- Joins the gear of a robot joint to the next arm link, which must come off without opening the joint.
- z = 0 is the joint's mounting face.
- Gear: a rotating race, 59.94 mm across, whose face is at z = 30 and stands 2.5 mm above the fixed ring round it. It has twelve M4 threads on a 44 mm circle.
- Next link: a lip 76 mm across and 3 mm thick, resting at z = 34, with a 58 mm bore and a 3.1 mm pin hole at radius 32 mm.
- A split clamp ring pulls both together. Its 20° cone bears from below and passes through 76 mm diameter at z = 31.5; below the cone its bore is 71 mm.
- Wires pass the centre in a grommet for a 10 mm hole.
- Torque: 50 N m rated, 100 N m peak, in both directions.
- 160 a year.

The flange has to centre on the gear, centre the link and stand the clamp's wedge force on a thin rim. I use 7075-T6 for that rim, turned in two set-ups and then drilled.

Underneath, a 60 mm recess, 2 mm deep, fits over the gear's race. On top, a 57.94 mm boss, 2 mm high, centres the link. The 76 mm rim has a straight edge of 2.5 mm and then the 20° cone. Below it the body narrows to 69 mm, which clears the clamp ring.

Twelve 4.5 mm holes take the M4 screws. At 100 N m each must pass 100 / 0.022 / 12 = 379 N, by friction under the clamped faces.

A reamed 2.97 mm hole at radius 32 mm holds a 3 mm pin. It only sets the link's angle: it has 0.1 mm play in the link's hole, so the clamp's friction must take all of the torque. The 10 mm centre hole takes the grommet.

CAD program (build123d, mm):

```python
"""Large output flange."""

import math
from collections import namedtuple
from build123d import *

Size = namedtuple("Size", "name d band gear gear_size teeth_d teeth cup stator stator_length stack rotor brake brake_d circle screw count")
LARGE = Size("large", 92, 40, 70, 20, 50.8, 7.5, 31.5, 60, 24, 16, 36, 13, 58, 44, 4, 12)
PLAY = 0.06
OUTPUT, LIP, NECK, BOSS = 6, 3, 3, 2  # output flange, and the lip and neck of the next link
RIM = 2.5
WEDGE = 20
RACE_PROUD = 2
TUBE_D = 10
CLEAR = {2.5: 2.9, 3: 3.4, 4: 4.5, 5: 5.5, 6: 6.6, 8: 9}
DOWN = (0, 0, -1)
Bore = namedtuple("Bore", "at along d depth tap tap_depth sink ream fine", defaults=(0, 0, 0, False, 0))


def ring(circle, angles, z=0.0):
    return [(circle / 2 * math.cos(math.radians(a)), circle / 2 * math.sin(math.radians(a)), z) for a in angles]


def chamfered(points):
    """An outline whose corners with a third number are chamfered by that much."""
    out = []
    for before, p, after in zip([points[-1], *points], points, [*points[1:], points[0]]):
        for q in (before, after) if len(p) > 2 else ():
            far = math.hypot(q[0] - p[0], q[1] - p[1])
            out.append((p[0] + (q[0] - p[0]) * p[2] / far, p[1] + (q[1] - p[1]) * p[2] / far))
        out += [] if len(p) > 2 else [p]
    return out


def rounded(points, plane=Plane.XY):
    """A sketch whose corners with a third number have that radius."""
    with BuildSketch(plane) as sketch:
        area = sum(a[0] * b[1] - a[1] * b[0] for a, b in zip(points, [*points[1:], points[0]]))
        Polygon(*[p[:2] for p in (points if area > 0 else points[::-1])], align=None)
        for p in points:
            if len(p) > 2:
                fillet(sketch.vertices().sort_by_distance((p[0], p[1], 0))[0], p[2])
    return sketch.sketch


def turn(points, plane=Plane.XY, mode=Mode.ADD):
    """Revolves an outline of (radius, z) about the plane's z."""
    revolve(rounded(chamfered(points), Plane(plane.origin, plane.x_dir, -plane.y_dir)), Axis(plane.origin, plane.z_dir), mode=mode)


def drill(bores):
    """Drilled, tapped and countersunk holes; threads stand at their major diameter."""
    tools = []
    for b in bores:
        mouth = [(b.sink / 2, 0), (b.d / 2, (b.sink - b.d) / 2)] if b.sink else [(b.tap / 2, 0), (b.tap / 2, b.tap_depth)] if b.tap else [(b.d / 2, 0)]
        core = [] if b.tap_depth == b.depth else [(b.d / 2, b.tap_depth)] * bool(b.tap) + [(b.d / 2, b.depth)]
        with BuildPart(mode=Mode.PRIVATE) as tool:
            turn([(0, 0), *mouth, *core, (0, b.depth + 0.3 * b.d)], Plane(b.at, z_dir=b.along))
        tools.append(tool.part)
    add(tools, mode=Mode.SUBTRACT)


def output_screws(s, z):
    return ring(s.circle, [(k + 0.5) * 360 / s.count for k in range(s.count)], z)


def lip_r(s):
    return s.d / 2 - 8


def mouth_r(s):
    return lip_r(s) - 9


def gear_top(s):
    return s.band - NECK - LIP - OUTPUT


def race_top(s):
    return gear_top(s) + RACE_PROUD


def race_r(s):
    """Of the recess that fits over the gear's race."""
    return s.gear / 2 - 5


def wedge_z(s, r):
    """The height of the output flange's cone at a radius."""
    return gear_top(s) + OUTPUT - RIM - (lip_r(s) - r) * math.tan(math.radians(WEDGE))


def output_profile(s):
    low, face, hub, boss = gear_top(s), gear_top(s) + OUTPUT, lip_r(s) - 3.5, mouth_r(s) - PLAY / 2
    return [(TUBE_D / 2, race_top(s)), (race_r(s), race_top(s)), (race_r(s), low, 0.3), (hub, low), (hub, wedge_z(s, hub)), (lip_r(s), face - RIM), (lip_r(s), face, 0.3), (boss, face),
            (boss, face + BOSS, 0.5), (TUBE_D / 2, face + BOSS, 0.5)]


def dowel_at(s, z):
    return (lip_r(s) - 6, 0, z)


def output_holes(s):
    face = gear_top(s) + OUTPUT
    return [*[Bore(p, DOWN, CLEAR[s.screw], OUTPUT + BOSS) for p in output_screws(s, face + BOSS)], Bore(dowel_at(s, face), DOWN, 2.97, OUTPUT, ream=True)]


s = LARGE
points = output_profile(s)
bores = output_holes(s)

with BuildPart() as part:
    turn(points)
    if bores:
        drill(bores)

result = part.part
```
